Please design the pressure seal of a clutch master cylinder. It stands still while a polished 19.05 mm piston slides 30 mm through it.

Zero is the flat washer behind the seal, which leaves 0.15 mm round the piston. The seal sits in a moulded bore of 24.4 mm, and a shoulder with a bore of 20.3 mm closes the space 4.5 mm ahead of the washer. Pressure of up to 40 bar comes from the shoulder's side.

At rest six grooves in the piston, running from its nose to 1.8 mm from the washer, must carry fluid past the seal. Within 3 mm of forward travel the seal must shut them off. On a fast return it should let fluid through from behind.

DOT 4 brake fluid, -40 to 120 °C, a million strokes. One per cylinder, 300,000 a year.

EPDM withstands DOT 4, and the ring is pressed and cured in a simple mould. It is a grooved ring with two lips facing the pressure, which spreads them onto piston and bore. Free, the inner lip is 0.45 mm smaller than the piston in radius and the outer one 0.3 mm larger than the bore. The lips' edges are blunt, so that they mould cleanly.

The inner lip's sealing edge lies 3.6 mm from the washer. The grooves end at 1.8 mm, so they are shut after about 1.8 mm of travel. The heel stands 0.45 mm off the piston, which leaves the refill path open behind the lip. When the piston outruns the fluid, the lip can lift.

Eight knobs, 0.7 mm high, touch the shoulder. They make the ring 0.2 mm too long for its space, which takes up play, and they hold the inner lip 0.5 mm off the shoulder, which lets pressure into the groove.

The model, in CadQuery:

```python
"""Primary seal."""

import cadquery as cq

PISTON_D = 19.05
SEAT_D = 24.4
SEAL_H = 4
KNOB_H = 0.7
LIP_IN, LIP_OUT, HEEL_GAP, SEAL_BACK, LIP_T, KNOBS, KNOB_W = 0.45, 0.3, 0.45, 1.7, 1, 8, 2


def lip_seal(seat_d):
    """Grooved ring with its back on z = 0; both lips are drawn free, a little into what they seal."""
    inner, outer = PISTON_D / 2, seat_d / 2
    middle, band = (inner + HEEL_GAP + outer - 0.05) / 2, 0.4 - SEAL_H
    return (
        cq.Workplane("XZ")
        .polyline([
            (inner + HEEL_GAP, 0), (outer - 0.05, 0), (outer - 0.05, -SEAL_BACK), (outer + LIP_OUT, band),
            (outer + LIP_OUT - 0.15, -SEAL_H), (outer + LIP_OUT - LIP_T, -SEAL_H),
            (middle + 0.2, -SEAL_BACK), (middle - 0.2, -SEAL_BACK), (inner - LIP_IN + LIP_T, -SEAL_H),
            (inner - LIP_IN + 0.15, -SEAL_H), (inner - LIP_IN, band), (inner + HEEL_GAP, -SEAL_BACK),
        ])
        .close()
        .revolve(360, (0, 0, 0), (0, 1, 0))
    )


# knobs let pressure into the groove, and take up the stack's play
knobs = (
    cq.Workplane("XY")
    .workplane(offset=-SEAL_H)
    .polarArray(SEAT_D / 2 + LIP_OUT - LIP_T / 2 - 0.1, 0, 360, KNOBS)
    .rect(LIP_T - 0.3, KNOB_W)
    .extrude(-KNOB_H)
)

result = lip_seal(SEAT_D).union(knobs)
```
